The rear bay of a robot's hull holds motors, gearboxes and controllers and must keep out a water jet (IP65). Design its lid. Datum: the middle of the deck opening, x across, y to the rear.

The opening is 410 wide and 547 long. Around it are twelve M6 rivet nuts with 13 mm heads that stand 1.5 mm above the deck: x = ±238 at y = ±87 and ±261.5, and x = ±80 at y = ±273.5. The last four are closed nuts on the opening's edge, each in a half-round tab of the deck, 12 mm in radius, that stands into the opening. A 2 mm foam gasket lies between.

Electricians must reach the controllers and fuses, which stand between y = -291 and -197, without lifting this lid. A controller measures 120 × 190 × 70 mm.

On top sit a brake chopper at (-100, -8.5) with M5 lugs 168 apart, and a cooler at (0, 201.5) with lugs 278 apart, about 3 kg each. Six M20 glands, two M12 glands and an M20 vent pass through. Five a year.

A lid that carries a cooler, hoses and nine fittings is a nuisance to lift, so it should stay on while controllers and fuses are serviced. I give it its own hatch opening, 356 × 100 mm, over the fuses and the controllers' rear edge. A controller tilts out through it. Six 9 mm holes around it take rivet nuts for the small lid. These must be closed ones, as they end inside the bay and open ones would let water in along the screws.

The plate is 500 × 583 mm, so it laps the deck opening by 45 mm at the sides and 18 mm at the ends. At 4 mm thick it spans up to 174 mm between screws. The rivet nuts' heads stop it when the foam is squeezed from 2 to 1.5 mm, a quarter, whatever the tightening torque.

Chopper and cooler are screwed into nuts pressed into four 6.4 mm holes. With closed nuts these don't leak.

It is flat aluminium 5052, laser cut and powder coated. At five a year every hole comes free with the outline.

The part in build123d (millimetres):

```python
"""Drive lid. The middle of the deck opening is at x = 0, y = 508.5 here; z = 0 is the lid's underside."""

from build123d import *

CLEAR = {3: 3.4, 4: 4.5, 5: 5.5, 6: 6.6, 8: 9.0, 10: 11.0, 12: 13.5}
CLINCH = {3: 4.2, 4: 5.4, 5: 6.4, 6: 8.7}
RIVET_NUT_D = 9
PANEL_HOLE = 20.5
SMALL_HOLE = 12.5
DECK_TO = 800
LID_X = 250
LID_T = 4
LID_LAP = 18
LID_SCREW_X = 238
LID_SCREW_PITCH = 160
DRIVE_LID = (217, DECK_TO)
CONTROLLER_LID, CONTROLLER_LID_Y, CONTROLLER_LAP = (400, 144), 314, 22  # on the drive lid, over the branch fuses; a controller tilts out through it
EAR = 18
CHOPPER = (150, 220, 60)
COOLER = (260, 100, 130)
DRIVE_UNITS = {"chopper": (CHOPPER, (-100, 500)), "cooler": (COOLER, (0, 710))}  # size and place
CHOPPER_GLANDS, COOLER_GLANDS, OUTLET_GLANDS = [(36, 410), (0, 410)], [(-38, 635), (-10, 635)], [(12, 560), (44, 585)]  # plus and minus
COOLANT_GLANDS = [(185, 710), (-185, 710)]
VENT_AT = (120, 480)
DRIVE_GLANDS = [*CHOPPER_GLANDS, *COOLANT_GLANDS, *OUTLET_GLANDS]
UNDER = (Align.CENTER, Align.CENTER, Align.MAX)
SIDES = (1, -1)


def level(z):
    return Plane.XY.offset(z)


def corners(w, h, at=(0, 0)):
    return [(at[0] + i * w / 2, at[1] + j * h / 2) for i, j in ((-1, -1), (1, -1), (1, 1), (-1, 1))]


def pair(w, at=(0, 0)):
    return [(at[0] + s * w / 2, at[1]) for s in SIDES]


def column(h, at=(0, 0)):
    return [(at[0], at[1] + s * h / 2) for s in SIDES]


def spread(first, last, count):
    return [first + (last - first) * k / (count - 1) for k in range(count)]


def mirrored(points):
    """A closed outline from its +x half."""
    return [*points, *[(-x, y) for x, y in reversed(points)]]


def outline(points, plane=Plane.XY, r=0):
    area = sum(a[0] * b[1] - b[0] * a[1] for a, b in zip(points, [*points[1:], points[0]]))
    with BuildSketch(plane) as sketch:
        Polygon(*(points if area > 0 else points[::-1]), align=None)
        if r:
            fillet(sketch.vertices(), r)
    return sketch.sketch


def holes(plane, points, d, depth):
    with Locations(plane), Locations(*points):
        Cylinder(d / 2, depth, align=UNDER, mode=Mode.SUBTRACT)


def window(plane, at, w, h, r, depth):
    extrude(outline(corners(w, h, at), plane, r), -depth, mode=Mode.SUBTRACT)


def side_screws(span):
    first, last = span[0] + 30, span[1] - 30
    return [(s * LID_SCREW_X, y) for s in SIDES for y in spread(first, last, round((last - first) / LID_SCREW_PITCH) + 1)]


def end_screws(span):
    return corners(LID_SCREW_PITCH, span[1] - span[0] - 2 * LID_LAP, (0, sum(span) / 2))


def lid_screws(span):
    return side_screws(span) + end_screws(span)


def lid_blank(span, t, hole=CLEAR[6]):
    extrude(outline(mirrored([(LID_X, span[0]), (LID_X, span[1])]), r=10), t)
    holes(level(t), lid_screws(span), hole, t)


def controller_screws():
    w, l = (size - CONTROLLER_LAP for size in CONTROLLER_LID)
    return [p for x in spread(-w / 2, w / 2, 3) for p in column(l, (x, CONTROLLER_LID_Y))]


def controller_opening(t):
    window(level(t), (0, CONTROLLER_LID_Y), *[size - 2 * CONTROLLER_LAP for size in CONTROLLER_LID], 6, t)


def ears(size, at=(0, 0)):
    return pair(size[0] + EAR, at)


top = level(LID_T)
with BuildPart() as lid:
    lid_blank(DRIVE_LID, LID_T)
    controller_opening(LID_T)
    holes(top, controller_screws(), RIVET_NUT_D, LID_T)
    holes(top, DRIVE_GLANDS + [VENT_AT], PANEL_HOLE, LID_T)
    holes(top, COOLER_GLANDS, SMALL_HOLE, LID_T)
    holes(top, [p for unit in DRIVE_UNITS.values() for p in ears(*unit)], CLINCH[5], LID_T)

result = lid.part
```
